- Six of these hold together the head of a hand crimper; two of them are also the handles' pivots. One part serves all six places.
- Stack, from the rear: 1.9 mm plate, 13.3 mm core, 1.9 mm plate. All holes are 4.0 mm.
- At the pivots the core is only 8.3 mm thick, centred. A handle's two 1.52 mm walls straddle it, with their middles 5.04 mm either side of the centre.
- The stack varies by a few tenths; it must neither rattle nor be clamped.
- Access: pins enter from the rear and are secured from the front.
- Worst load: 1,450 N across a pivot, shared by the two walls. The handles swing 11.5° on it.
- 300,000 a year.

The pivot places decide the material. Each handle wall puts 725 N on the pin. If the core bears evenly, the moment at the middle is 725 × (5.04 - 2.08), about 2,150 N·mm. On a 3.9 mm pin that is about 370 MPa, too near the yield of plain cold-heading steel. I use 42CrMo4, hardened and blackened.

At 300,000 a year the pin is cold headed in one blow and its groove is rolled, which wastes almost no steel. The head is 6.5 mm across and 1.4 mm thick, well under twice the wire's diameter.

The groove takes a standard 3.2 mm retaining ring. It starts 17.8 mm from the head, 0.7 mm more than the 17.1 mm stack. A bought wave washer under the head fills that gap, so the stack's variation is taken up without clamping the handles. The end is rounded to find the holes.

CAD program (FreeCAD, mm):

```python
"""Head pin."""

import FreeCAD as App
import Part
from FreeCAD import Vector

PLATE, GAP = 1.9, 13.3  # the face plates, and the nest between them, which is ground to thickness
PIN_HOLE, PLAY = 4, 0.1
PIN = PIN_HOLE - PLAY
HEAD_H = 1.4
WAVE_GAP = 0.7
RINGS = {3.2: (7, 0.6), 5: (11, 0.7), 2.3: (6, 0.6)}  # DIN 6799 by groove: outside, thickness

HEAD_GRIP = GAP + 2 * PLATE + WAVE_GAP
groove = 3.2
z = HEAD_GRIP


def edges_at(shape, height):
    return [e for e in shape.Edges if all(abs(v.Z - height) < 1e-6 for v in e.Vertexes)]


head = Part.makeCylinder(6.5 / 2, HEAD_H, Vector(0, 0, -HEAD_H))
head = head.makeFillet(0.6, edges_at(head, -HEAD_H))
head = head.makeFillet(0.2, edges_at(head, 0))

shank = Part.makeCylinder(PIN / 2, HEAD_GRIP + 2)
shank = shank.makeFillet(0.6, edges_at(shank, HEAD_GRIP + 2))

outside, thickness = RINGS[groove]
ring_groove = Part.makeCylinder(outside / 2, thickness + 0.05, Vector(0, 0, z)).cut(
    Part.makeCylinder(groove / 2, thickness + 0.05, Vector(0, 0, z))
)

result = head.fuse(shank).cut(ring_groove).removeSplitter()
Part.show(result)
```
